- Closes the lower end of the left lifting column in a pipetting robot, steadies the lead screw's free end and stops the slide at the bottom.
- Datum: centre of the column's 30 x 90 mm lower end; x right, y to the rear.
- Column: M3 threads 10 mm deep at x = 0, y = ±41.5. A rear fin, y = 38 to 45, runs on to x = 27.
- Lead screw: axis at x = 0, y = 18. Its 5 mm journal slides in a flanged bearing, 16 x 5 mm with an 18 x 1 mm flange, put in from above.
- Slide: comes down on the upper face between y = -16.5 and 28. The motor presses 80 N at 0.11 N m, so at its full 0.27 N m it presses 196 N.
- Below: labware up to 150 mm tall passes on a deck 190 mm under the column's end.
- Wiped with 70% ethanol. 150 a year.

The bearing decides the thickness. It is 5 mm long, so a 5 mm plate holds all of it and nothing stands out below. I mill the plate from 6061 and anodise it.

The bearing's seat is reamed to 15.99 mm for a light press fit. A recess 18.5 mm wide and 1 mm deep takes its flange. The bearing hangs on that flange and cannot drop onto the labware, and the upper face stays flat for the slide to land on.

The outline follows the column's 30 x 90 mm end, with a 9 mm tab to the right under the rear fin. The tab's inside corner has a 3 mm radius, which a 5 mm cutter can reach.

Two countersunk M3 screws hold the plate from below, with their heads flush above the labware.

Under a stalled slide the weakest section runs through the bearing's recess. The nearer screw takes 141 N at 23.5 mm: 141 x 23.5 / 48 = 69 MPa, a quarter of the yield strength.

The part in CadQuery (millimetres):

```python
"""Left foot plate. Its lower face lies on z = 0, so the column's end is at z = 5."""

import cadquery as cq

SIDES = (-1, 1)
CLEAR = {2.5: 2.9, 3: 3.4, 4: 4.5, 5: 5.5, 8: 9}  # clearance holes
BEARING_SEAT = 15.99
BEARING_RIM, BEARING_RIM_T = 18, 1  # the F625's flange
COLUMN_W = 30
COLUMN_D = 90
CAP_T = 5
LIP = 7
Z_SCREW_Y = 18
FOOT_TAB = (-24, 28)
CAP_HOLES = [(0, s * (COLUMN_D - LIP) / 2) for s in SIDES]


def make_right_foot_plate():
    w, d = COLUMN_W / 2, COLUMN_D / 2
    return (
        cq.Workplane("XY")
        .polyline([(-w, -d), (w, -d), (w, d), (FOOT_TAB[0], d), FOOT_TAB, (-w, FOOT_TAB[1])])
        .close()
        .extrude(CAP_T)
        .edges("|Z")
        .edges(cq.selectors.NearestToPointSelector((-w, FOOT_TAB[1], CAP_T / 2)))
        .fillet(3)
        .faces(">Z")
        .workplane(origin=(0, 0, 0))
        .pushPoints([(0, Z_SCREW_Y)])
        .cboreHole(BEARING_SEAT, BEARING_RIM + 0.5, BEARING_RIM_T)  # the bearing hangs on its flange
        .faces("<Z")
        .workplane(origin=(0, 0, 0))
        .pushPoints(CAP_HOLES)
        .cskHole(CLEAR[3], 2 * 1.12 * 3, 90)  # for ISO 10642 heads
    )


result = make_right_foot_plate().mirror("YZ")
```
